Between a servomotor and its reducer runs a short shaft, driven through an elastomer star and carrying a pressed-in pinion. Datum: the reducer's face, plus towards the motor.

- Pinion: shank 20.03 x 36, teeth from -33 to -7. At peak they take 4.3 kN tangentially and 1.6 kN each radially and axially.
- Two ball bearings 45 x 85 x 19: inner rings from 8.2 to 27.2 and from 44 to 63. A spacer 16.8 long stands between them, and a 1.2 mm shim and a DIN 471 ring hold the front one.
- Seal lip for a 45 mm shaft, between -4 and +4.
- Star: 65 outside, 13 thick, eight legs outside 41 mm, standing from 71.5 to 84.5. The motor's hub has four jaws.
- The motor's shaft end, 32 across, reaches in to +60.
- Peak torque 51 Nm; 2,000 rpm.
- The motor is pushed in blind.
- 2,000 a year.

The shaft and its half of the coupling are one piece, which saves a hub, a key and their play. It is turned from quenched and tempered 42CrMo4, and the jaws are milled.

A disc 65 across carries four jaws of 26°, 14.5 long. Their tips are bevelled 1.5 mm at 30°, which leads the star's legs in when it is pushed on; the motor hub's jaws, bevelled alike, then find the star blind. A 34 mm recess down to +58 clears the motor's shaft end by 2 mm.

At the other end a 20 mm bore takes the pinion's shank with 0.03 mm of interference. That presses with about 120 MPa and holds some 300 Nm by friction, against 51. It also swells the shaft by 0.013 mm, so the front bearing seat is ground to exactly 45, while the rear one is 0.01 over.

The seal's track is 0.05 under size and the stretch between the bearings 0.2 under, so the bearings slide to their seats. A shoulder at +63 stops the rear one.

At 2,000 rpm the track runs at 4.7 m/s, where a lip needs about 55 HRC, and the quenched and tempered steel has about 30: so the track is induction-hardened to 55 HRC from -4 to +4, then plunge-ground, which leaves no spiral marks that would pump oil past the lip. The ring's groove starts only 1.25 mm further on and is cut after hardening, so that its corners can't crack in the quench. The shaft's end has a 30° chamfer 3 mm long, which starts at 41.5 mm and ends at -4; a 0.5 mm chamfer would leave an edge 44 mm across, on which the lip could catch and tear.

CAD program (FreeCAD, mm):

```python
"""Adapter shaft."""

import math

import FreeCAD as App
import Part
from FreeCAD import Vector

K6 = 0.01  # the rear bearing's seat stands this much over size; the front one is ground to size, and the pinion's shank swells it
TRACK_UNDER = 0.05  # h11: the track of a lip seal is this much under size, so that bearings pass it freely
LEAD = 0.5  # lead-in chamfer
SHAFT_END_D, SHAFT_END_L = 32, 58
ADAPTER_BOSS_T = 30
ADAPTER_L = 88
X_ADAPTER = -ADAPTER_BOSS_T
X_NECK = X_ADAPTER - ADAPTER_L
COUPLING_D, JAWS, JAW_BORE, JAW_ANGLE, JAW_GAP, STAR_T = 65, 4, 41, 26, 1.5, 13
X_HUB = -32
JAW_LEAD = (1.5, 30)
JAW_L = STAR_T + JAW_GAP
X_DRIVEN_HUB = X_HUB - STAR_T - 2 * JAW_GAP
ADAPTER_BEARING, ADAPTER_SEAL = (45, 85, 19), (45, 85, 8)
SEAL_LEAD_D = 41.5  # the shaft's end is this slim, so that the seal's lip slides on without catching
ADAPTER_RINGS_AT, ADAPTER_REAR_AT, ADAPTER_SEAL_AT = 7, 44, -4  # retaining rings, rear bearing and seal, from the reducer's face
OUTER_SHIM = (65, 84.9, 1)  # DIN 988, behind the retaining rings; picked by thickness, so that the helical thrust can't shift the shaft
ADAPTER_OUTER_AT = (ADAPTER_RINGS_AT + OUTER_SHIM[2], ADAPTER_REAR_AT)  # the two bearings' outer rings
SHANK_D = 20
SHANK_L = 36
PINION_W = 26
WHEEL_W = 24
X_OUTPUT = -279
NECK_FACE = X_NECK - X_OUTPUT
WHEEL_AT = 129
SHAFT_RINGS = {42: (39.5, 1.75, 6.5), 45: (42.5, 1.75, 6.7)}  # DIN 471: groove, thickness, lugs
RING_PLAY = 0.1


def tan(degrees):
    return math.tan(math.radians(degrees))


def polar(r, degrees):
    return r * math.cos(math.radians(degrees)), r * math.sin(math.radians(degrees))


def stepped(*steps):
    """The (radius, z) line of steps (diameter, from, to), with a lead-in on every edge that stands out."""
    line = []
    for k, (d, start, end) in enumerate(steps):
        for z, into, other in ((start, 1, k - 1), (end, -1, k + 1)):
            rise = (d - steps[other][0]) / 2 if 0 <= other < len(steps) else math.inf
            c = min(LEAD, 0.6 * rise)
            line += [(d / 2 - c, z), (d / 2, z + into * c)][::into] if c > 0 else [(d / 2, z)]
    return line


def prism(points, direction):
    """Extrudes the closed outline through points."""
    return Part.Face(Part.makePolygon(points + points[:1])).extrude(direction)


def revolved(points):
    """Revolves a closed (radius, z) outline about Z; its seam runs through a gap between the jaws."""
    section = [Vector(*polar(r, HUB_JAWS_AT), z) for r, z in points]
    face = Part.Face(Part.makePolygon(section + section[:1]))
    return face.revolve(Vector(0, 0, 0), Vector(0, 0, 1), 360)


def turned(outer):
    return revolved(outer + [(0, outer[-1][1]), (0, outer[0][1])])


def turn_off(line, air):
    """What lies between a turned line and the level z = air."""
    return revolved([*line, (line[-1][0], air), (line[0][0], air)])


def groove(r0, r1, z0, z1):
    return revolved([(r0, z0), (r1, z0), (r1, z1), (r0, z1)])


def shaft_ring_groove(d, z, way):
    """(r0, r1, z0, z1) of a DIN 471 groove whose loaded flank lies at z."""
    root, t, _ = SHAFT_RINGS[d]
    return root / 2, d / 2 + 0.5, *sorted((z, z + way * (t + RING_PLAY)))


def bore_line(z, way, *steps):
    """The turned line into a mouth at z, down steps (diameter, to z); the last is only where the floor ends."""
    line = []
    for d, floor in steps[:-1]:
        c = min(LEAD, 0.3 * (line[-1][0] * 2 - d)) if line else LEAD
        line += [(d / 2 + c, z), (d / 2, z - way * c), (d / 2, floor)]
        z = floor
    return line + [(steps[-1][0] / 2, z)]


ADAPTER_SHOULDER = ADAPTER_REAR_AT + ADAPTER_BEARING[2]


def jaw_gaps(z, r0, r1, angle, count, start):
    """The gaps between the jaws: wedges of that angle, the first about the direction start."""
    gaps = []
    for k in range(count):
        turn = start + 360 * k / count
        corners = [(r0, -angle / 2), (2 * r1, -angle / 2), (2 * r1, angle / 2), (r0, angle / 2)]
        gaps.append(prism([Vector(*polar(r, turn + a), z) for r, a in corners], Vector(0, 0, JAW_L)))
    return gaps


def jaw_lead_ins(z, way, start):
    """Bevels for both flanks of each jaw at its tip, which lies at z and points that way."""
    width, angle = JAW_LEAD
    wedges = []
    for k in range(JAWS):
        for side in (1, -1):
            turn = start + 360 * k / JAWS + side * JAW_ANGLE / 2
            corner = Vector(*polar(JAW_BORE / 2 - 1, turn), z)
            across = Vector(*polar(-side * width, turn + 90), 0)
            down = Vector(0, 0, -way * width / tan(angle))
            length = (COUPLING_D - JAW_BORE) / 2 + 2
            wedges.append(prism([corner, corner + across, corner + down], Vector(*polar(length, turn), 0)))
    return wedges


HUB_JAWS_AT = 180 / JAWS
DRIVEN_JAWS_AT = 0
DRIVEN_FACE, ADAPTER_NOSE = X_DRIVEN_HUB - X_NECK, WHEEL_AT + (WHEEL_W + PINION_W) / 2 - NECK_FACE
ADAPTER_TRACK_END, ADAPTER_SEAT_END = ADAPTER_SEAL_AT + ADAPTER_SEAL[2], ADAPTER_OUTER_AT[0] + ADAPTER_BEARING[2] + 1
ADAPTER_SHAFT_STEPS = [(ADAPTER_SEAL[0] - TRACK_UNDER, ADAPTER_NOSE, ADAPTER_TRACK_END), (ADAPTER_BEARING[0], ADAPTER_TRACK_END, ADAPTER_SEAT_END), (ADAPTER_BEARING[0] - 0.2, ADAPTER_SEAT_END, ADAPTER_REAR_AT - 1),
                       (ADAPTER_BEARING[0] + K6, ADAPTER_REAR_AT - 1, ADAPTER_SHOULDER), (52, ADAPTER_SHOULDER, ADAPTER_SHOULDER + 1.5), (COUPLING_D, ADAPTER_SHOULDER + 1.5, DRIVEN_FACE + JAW_L)]
# The seal's track is induction-hardened to 55 HRC from ADAPTER_SEAL_AT to ADAPTER_TRACK_END, then plunge-ground; the ring's groove is cut after hardening
ADAPTER_SHAFT_LINE = [(SEAL_LEAD_D / 2, ADAPTER_NOSE), (ADAPTER_SHAFT_STEPS[0][0] / 2, ADAPTER_SEAL_AT)] + stepped(*ADAPTER_SHAFT_STEPS)[2:]
ADAPTER_SHAFT_GROOVE = shaft_ring_groove(ADAPTER_BEARING[0], ADAPTER_RINGS_AT - SHAFT_RINGS[ADAPTER_BEARING[0]][1], 1)
ADAPTER_SHAFT_RECESS = bore_line(DRIVEN_FACE + JAW_L, 1, (JAW_BORE, DRIVEN_FACE), (SHAFT_END_D + 2, -SHAFT_END_L - 2 - X_NECK), (0, 0))
SHANK_BORE = bore_line(ADAPTER_NOSE, -1, (SHANK_D, ADAPTER_NOSE + SHANK_L + 2), (0, 0))

shaft = turned(ADAPTER_SHAFT_LINE)
shaft = shaft.cut(turn_off(ADAPTER_SHAFT_RECESS, ADAPTER_L + 5))
shaft = shaft.cut(turn_off(SHANK_BORE, ADAPTER_NOSE - 5))
shaft = shaft.cut(groove(*ADAPTER_SHAFT_GROOVE))
shaft = shaft.cut(jaw_gaps(DRIVEN_FACE, JAW_BORE / 2 - 1, COUPLING_D, 360 / JAWS - JAW_ANGLE, JAWS, HUB_JAWS_AT))
shaft = shaft.cut(jaw_lead_ins(DRIVEN_FACE + JAW_L, 1, DRIVEN_JAWS_AT))

result = shaft.removeSplitter()
Part.show(result)
```
